Design the shaft of a 3.0 N m stepper motor, 20,000 a year. Measured back from the motor's mounting face, a bearing of 8 mm bore and 7 mm width ends at 10.2 mm and a second one starts at 74.1 mm. Between them a 58.5 mm pack of steel cores and ring magnets starts at 13.3 mm; the cores have 9.95 mm holes with a flat 4.38 mm from the axis, which sets their angle, and the magnets have 10.5 mm holes. The magnets are magnetised along the shaft, which must not bridge them. In front, a coupling needs 8 h6 out to 22 mm, with a set-screw flat 15 mm long and 7.5 mm across. It pulls 75 N sideways at 20 mm and pushes 15 N inward, and the rotor's rim must run true within 0.01 mm.

A magnetic shaft would short the magnets, so this one is austenitic stainless steel 303, which also cuts freely. It is turned from bar, and its journals are ground between centres, which are kept at both ends for grinding the rotor's rim later.

A 12 mm collar separates the front bearing from the pack. Behind it the seat is 10 mm and the rear journal 8 mm, so cores and magnets all go on from the rear. The seat is knurled to grip the cores. A flat 4.4 mm from the axis runs its full length and sets their angle with 0.02 mm of squeeze.

The journals are 8.006 mm for a tight bearing fit. The output end is 7.994 mm, within h6, so the front bearing passes over it with little or no force and grips firmly only on its own journal. Both flats lie on the same side. At the front bearing, bending and torque together make about 65 MPa, well below the steel's yield.

CAD program (OpenSCAD, mm):

```openscad
// Long shaft.

$fn = 96;

// Long motor
stack = 64;
packs = 3;
core = 8;

SHAFT_D = 8;
SHAFT_OUT = 22;
FRONT_L = 11;
CHAMFER = 0.3;
REGISTER_H = 1.5;
SEAT_H = 7.8;
CORE_SEAT_D = 10;
COLLAR_D = 12;
SEAT_FLAT = 4.4;
MAGNET_T = 2.5;
SEPARATOR_T = 1.5;
// within k6 under the bearings, and h6 outside
JOURNAL_D = 8.006;
OUTPUT_D = 7.994;
TAIL_OUT = 0.4;
TIP_CHAMFER = 0.5;
CENTRE_D = 2.4;
CENTRE_ANGLE = 60;
FLAT_L = 15;
FLAT_ACROSS = 7.5;
BEARING_W = 7;
WAVE_H = 1.2;
SHIM_T = 0.5;
eps = 0.01;

rotor_length = packs * (2 * core + MAGNET_T) + (packs - 1) * SEPARATOR_T;

// Along the shaft from the flange face: where the front journal, the collar, the core seat and the rear journal begin, and the rear end.
at_collar = -FRONT_L + SEAT_H - BEARING_W;
at_journal = at_collar + BEARING_W + 1;
spare = stack - 2 * REGISTER_H - rotor_length;
at_cores = -FRONT_L - REGISTER_H - round(spare / 3 * 10) / 10;  // most of the spare length lies behind the rotor, where the cores' heights add up
at_shoulder = -FRONT_L - stack - (SEAT_H - SHIM_T - WAVE_H - BEARING_W);
at_end = at_shoulder - BEARING_W - TAIL_OUT;

c = CHAMFER;
out = OUTPUT_D / 2;
journal = JOURNAL_D / 2;
collar = COLLAR_D / 2;
seat = CORE_SEAT_D / 2;
centre = CENTRE_D / 2 / tan(CENTRE_ANGLE / 2);

module turned_shaft() {
    rotate_extrude()
        polygon([
            [0, SHAFT_OUT - centre],
            [CENTRE_D / 2, SHAFT_OUT],
            [out - TIP_CHAMFER, SHAFT_OUT],
            [out, SHAFT_OUT - TIP_CHAMFER],
            [out, at_journal],
            [journal, at_journal],
            [journal, at_collar],
            [collar, at_collar],
            [collar, at_cores],
            [seat, at_cores],
            [seat, at_shoulder + c],
            [seat - c, at_shoulder],  // the knurl under the cores is drawn plain
            [journal, at_shoulder],
            [journal, at_end + c],
            [journal - c, at_end],
            [CENTRE_D / 2, at_end],
            [0, at_end + centre]
        ]);
}

difference() {
    turned_shaft();

    // flat for a set screw
    translate([-SHAFT_D / 2, FLAT_ACROSS - SHAFT_D / 2, SHAFT_OUT - FLAT_L])
        cube([SHAFT_D, 1, FLAT_L + eps]);

    // flat that clocks the cores
    translate([0, SEAT_FLAT, at_cores])
        mirror([0, 0, 1])
            translate([-CORE_SEAT_D / 2, 0, 0])
                cube([CORE_SEAT_D, 1, at_cores - at_shoulder + eps]);
}
```
